Please design the keeper for a printer's front door. It holds two bought disc magnets, 10 mm in diameter and 3 mm thick, against the inner face of a steel door leaf that shuts flush in a steel front wall.

The datum is the midpoint between the magnets, on the common inner face of wall and leaf. The magnets sit at y = ±12 mm, up and down. The edge of the door opening is at x = −10 mm, with wall beyond it and door on the + side. A cable clip on the wall begins at x = −31.8 mm, and the door's pane at x = 39 mm. Above, the bracket of the door switch begins at y = 25 mm.

A hand opens the door with about 10 N. The air inside reaches 70 °C. One per machine, 400 a year.

The magnets must stand behind the door, while the only thing to fix them to is the wall beside it. A flat tongue bridges the two: 38 × 44 mm, from x = −28 to 10 mm. That puts 18 mm of it on the wall, room enough for spot welds, and 20 mm behind the door.

It is laser-cut from 3 mm steel and powder-coated with the wall. The thickness equals that of the magnets, so they could lie flush on both faces and meet the leaf directly. That holds too hard: two neodymium discs of this size pull roughly 15 N each through the paint, 30 N together against the brief's 10 N. They must be glued in 2 mm back from the leaf, standing out 2 mm on the inside, where they pull about 5 N each. Their holes are cut at 10.4 mm. Holes of 10.1 mm leave 0.05 mm all round only in bare steel: a powder coat of 0.06 to 0.1 mm closes them to 9.9 to 9.98 mm, and the magnets do not go in. The 10.4 mm leaves 0.1 to 0.14 mm all round for adhesive after coating.

Between each magnet hole and the free edge 4.8 mm of steel remains. The 4 mm corner radii keep the tongue from catching a hand or a print on its way out.

The part in CadQuery (millimetres):

```python
"""Catch plate."""

import cadquery as cq

PLATE = 3
MAGNET_D = 10
CATCH_MAGNETS = 24

plate = (
    cq.Workplane("XY")
    .center(-9, 0)
    .rect(38, 44)
    .extrude(PLATE)
    .edges("|Z")
    .fillet(4)
)

holes = (
    cq.Workplane("XY")
    .rarray(1, CATCH_MAGNETS, 1, 2)
    .circle((MAGNET_D + 0.4) / 2)  # the powder coat takes up to 0.2 of this
    .extrude(PLATE)
)

result = plate.cut(holes)
```
